We need 3,200 table legs a year, four to each welding table. Heights count from the floor. The leg stands on a square steel plate, 88.9 mm wide, whose top is at 64.05 mm; a levelling stud comes up through the plate's centre and may rise 45 mm into the leg's foot. At 613.9 mm the leg meets the flat underside of a cross beam, a square steel tube 76.2 mm wide with a 4.76 mm wall and corners of 9.5 mm radius.

Table and work weigh about 500 kg. On an uneven floor two diagonal legs may carry all of it, so count on 2.5 kN straight down. There are no braces, so the joint with the beam must keep the frame square. The shop is dusty, with weld spatter.

The load is small: 2,500 N on 1,300 mm² of tube makes 2 MPa. The joints decide the section. I use S235 square tube of 76.2 x 4.76 mm, as wide as the cross beam, so that two of its walls line up with the beam's walls; the beam's corners are rounded there, and the weld fills the gap. On the 88.9 mm foot plate it leaves a ledge of 6.35 mm all round for a fillet weld. The tube is hollow, so the levelling stud can rise inside it.

The length is 613.9 − 64.05 = 549.85 mm. Both ends are sawn square, since four equal legs keep the frame level before the feet are adjusted, and the cut edges are broken by 0.3 mm. A 5 mm vent hole is drilled through one wall, 60 mm above the foot.

The model, in FreeCAD:

```python
"""Leg. It stands upright with its lower end on z = 0, which is 64.05 mm above the floor."""

import FreeCAD as App
import Part
from FreeCAD import Vector

EDGE_BREAK = 0.3  # on cut edges that a hand meets
TABLE_TOP = 810
RAIL_THICK = 30
BEAM = 76.2
BEAM_WALL = 4.76
LEVELLER = 45
STRIP = (38.1, 12.7)
FOOT_BAR = (88.9, 19.05)
RAIL_SHIM = 1  # picked at each screw, to level the rails on the welded frame

FRAME_TOP = -RAIL_THICK - RAIL_SHIM - STRIP[1]
LEG_LENGTH = TABLE_TOP + FRAME_TOP - 2 * BEAM - FOOT_BAR[1] - LEVELLER


def rounded_bar(width, r, length):
    bar = Part.makeBox(width, width, length, Vector(-width / 2, -width / 2, 0))
    uprights = [e for e in bar.Edges if abs(e.CenterOfMass.z - length / 2) < 0.01]
    return bar.makeFillet(r, uprights)


def box_tube(length):
    outside = rounded_bar(BEAM, 2 * BEAM_WALL, length)
    inside = rounded_bar(BEAM - 2 * BEAM_WALL, BEAM_WALL, length)
    tube = outside.cut(inside)
    ends = [e for e in tube.Edges if abs(e.CenterOfMass.z - length / 2) > length / 4]
    return tube.makeChamfer(EDGE_BREAK, ends)


vent = Part.makeCylinder(5 / 2, BEAM_WALL + 1, Vector(0, BEAM / 2, 60), Vector(0, -1, 0))

result = box_tube(LEG_LENGTH).cut(vent)
Part.show(result)
```
